We need the shaft that carries a ball feeder's rotor on top of a gearmotor. Heights are from the underside of the lower bearing, up positive.

- Motor shaft: 6 mm, ending at −5.3, with a flat 2.5 mm from the axis above −15.3. The motor's boss ends at −17.3; stay above it.
- Two 608 bearings (8 mm bore) at 0 to 7 and 11 to 18, with a spacer between. Only their inner rings, 12.5 mm across, may be touched.
- Rotor: 8 mm bore from 18, then a 6 mm square socket from 58 to 70.
- Stirrer: a 3 mm floor with the same square, on top of the rotor. An M4 x 8 screw with a 0.8 mm washer holds both from above.

It turns at up to 30 rpm with 1.5 N·m, and 2 N·m in a jam. The hall is dry. We build 3,000 a year, and the motor must come off again.

The shaft has to join a 6 mm motor shaft to an 8 mm bearing bore and a 6 mm square, on one axis. I turn it from 303 stainless, which cuts freely and needs no coating in the bearings, then mill the square.

The foot is 15 mm across with a 6 mm bore, 12 mm deep. That leaves 4.5 mm of wall for an M4 set screw on the motor's flat, so the joint can be undone. The foot starts at −16, clear of the motor's boss. Its upper edge is bevelled by 1.7 mm, so the shoulder is 11.6 mm across and meets only the inner ring.

The square runs from 57 to 72, and ends 1 mm below the top of the stirrer's floor. If it ended level, the washer would land on the shaft before it clamped anything, and as each bearing may be 0.12 mm narrow, these alone could leave rotor and stirrer 0.24 mm loose. With both bearings that narrow, 0.76 mm still stays free under the washer; 2 mm of the square is left to turn the stirrer. The M4 thread is 9 mm deep, for 6.2 mm of screw. It weakens the square: taken as a 6 mm tube with a 4 mm hole, 2 N·m gives 59 MPa in shear, which 303 carries.

The model, in CadQuery:

```python
"""Rotor shaft. The underside of the lower bearing is at z = 93, so heights here are 93 more than the brief's."""

import cadquery as cq

SHAFT_D, SHAFT_SQUARE, SHAFT_HEAD, SHAFT_BORE, SHAFT_THREAD = 8, 6, 15, 12, 9
SHAFT_FOOT, SHAFT_SET, SHAFT_COLLAR, SHAFT_EASE, FLAT_FROM, SHAFT_TOP = 77, 83, 93, 1.7, 150, 165  # the top stays 1 mm below that of the stirrer's floor, so that the washer clamps


def turned(corners):
    """Revolves an outline of (radius, height) about the z axis."""
    return cq.Workplane("XZ").polyline(corners).close().revolve(360, (0, 0), (0, 1))


r, head = SHAFT_D / 2, SHAFT_HEAD / 2
shaft = turned([(0, SHAFT_FOOT), (head - 0.5, SHAFT_FOOT), (head, SHAFT_FOOT + 0.5), (head, SHAFT_COLLAR - SHAFT_EASE), (head - SHAFT_EASE, SHAFT_COLLAR), (r, SHAFT_COLLAR), (r, SHAFT_TOP - 0.5), (r - 0.5, SHAFT_TOP), (0, SHAFT_TOP)])
bore = turned([(0, SHAFT_FOOT), (3.3, SHAFT_FOOT), (3, SHAFT_FOOT + 0.3), (3, SHAFT_FOOT + SHAFT_BORE), (2.9, SHAFT_FOOT + SHAFT_BORE), (2.9, SHAFT_FOOT + SHAFT_BORE + 1), (0, SHAFT_FOOT + SHAFT_BORE + 2.7)])
thread_end = SHAFT_TOP - SHAFT_THREAD
thread = turned([(0, SHAFT_TOP), (2, SHAFT_TOP), (2, thread_end), (1.65, thread_end), (1.65, thread_end - 3), (0, thread_end - 4)])
flats = (
    cq.Workplane("XY", origin=(0, 0, FLAT_FROM))
    .rect(2 * (r + 1), 2 * (r + 1))
    .rect(SHAFT_SQUARE, SHAFT_SQUARE)
    .extrude(SHAFT_TOP - FLAT_FROM)
)
set_hole = cq.Workplane("YZ", origin=(0, 0, SHAFT_SET)).circle(4 / 2).extrude(head + 1)

result = shaft.cut(bore).cut(thread).cut(flats).cut(set_hole)
```
